The brush roller of a floor robot is a plastic tube that is driven from one end and pulled off its drive by hand for cleaning. This part closes that end and takes the torque. Datum: the tube's end face, z outward.

- The tube is ABS, 26 mm outside and 22 inside. The part is fixed in it for good.
- The drive shaft's end is 10 mm across with two flats 6 mm apart. It reaches in to z = -3.5, and its flats run out to z = 2.
- The roller must slide on and off the shaft along its axis.
- A fixed wall stands at z = 4.3 below the shaft, and at z = 3.7 to 3.3 beside and above it. The edge of the suction mouth, 16.5 mm below the axis, stands at z = 3. Bristles round the tube are 53 mm across.
- Torque is 0.12 N m running and 0.38 in a jam, at 1,300 rpm.
- Hair winds toward the ends and must be kept from the bearing beyond the wall.
- 10,000 a year.

ABS bonds to the ABS tube, so I mould the plug in the same material and glue it in. A spigot 10 mm long fits the bore and gives the joint its area.

The socket copies the shaft's end with 0.4 mm of play at its mouth and tapers slightly inward, so the roller slides on once it is turned to within about 3 degrees of the shaft's flats. In a jam, 0.38 N m on a pair of edges about 7 mm apart is 54 N each. Over 5.5 mm of engagement, and a contact only 1 mm wide, that is 10 MPa, which ABS stands.

A flange 34 mm across and 2 thick covers the tube's end and stands out past it, so hair stops there. It leaves 2.3 mm to the fixed wall below the shaft, 1.3 mm to the wall above it and 1 mm to the mouth's edge. Behind the flange a ring-shaped hollow separates the socket's wall from the spigot's. The spigot's wall is about 2 mm and the socket's 1.6 to 3.6, which limits sinking, so the spigot keeps its size for the glue.

CAD program (CadQuery, mm):

```python
"""Drive plug."""

import math
import cadquery as cq


def slope(angle):
    return math.tan(math.radians(angle))


DRAFT = 1.0
RIB_ROOT = 0.9
CORE_D = 26
CORE_WALL = 2
DOG_D = 10
DOG_FLAT = 3


def turned(points):
    """A solid of revolution about Z from (radius, z) points."""
    return cq.Workplane("XZ").polyline(points).close().revolve(360, (0, 0, 0), (0, 1, 0))


def roller_plug(bore, boss):
    """Closes the core; its flange keeps hair from the bearings. z = 0 is the core's end."""
    inner = CORE_D - 2 * CORE_WALL
    spigot = (inner - 0.06) / 2
    plug = turned([(0, 2), (17, 2), (17, 0), (spigot, 0), (spigot - 10 * slope(0.55), -10), (0, -10)])
    outside, narrowing = (inner - 4.4) / 2, 10 * slope(DRAFT)
    groove = (
        turned([(outside, -10), (outside - narrowing, 0), (boss / 2, 0), (boss / 2 - narrowing, -10)])
        .edges(">Z")
        .fillet(RIB_ROOT)
    )
    return plug.cut(groove).cut(bore)


def make_drive_plug():
    radius = (DOG_D + 0.4) / 2
    dog = turned([(0, 2), (radius, 2), (radius - 12 * slope(0.55), -10), (0, -10)])
    flats = (
        cq.Workplane("XY")
        .workplane(offset=2)
        .rect(2 * (DOG_FLAT + 0.2), 2 * DOG_D)
        .extrude(-12, taper=0.55)
    )
    return roller_plug(dog.intersect(flats), 13.6)


result = make_drive_plug()
```
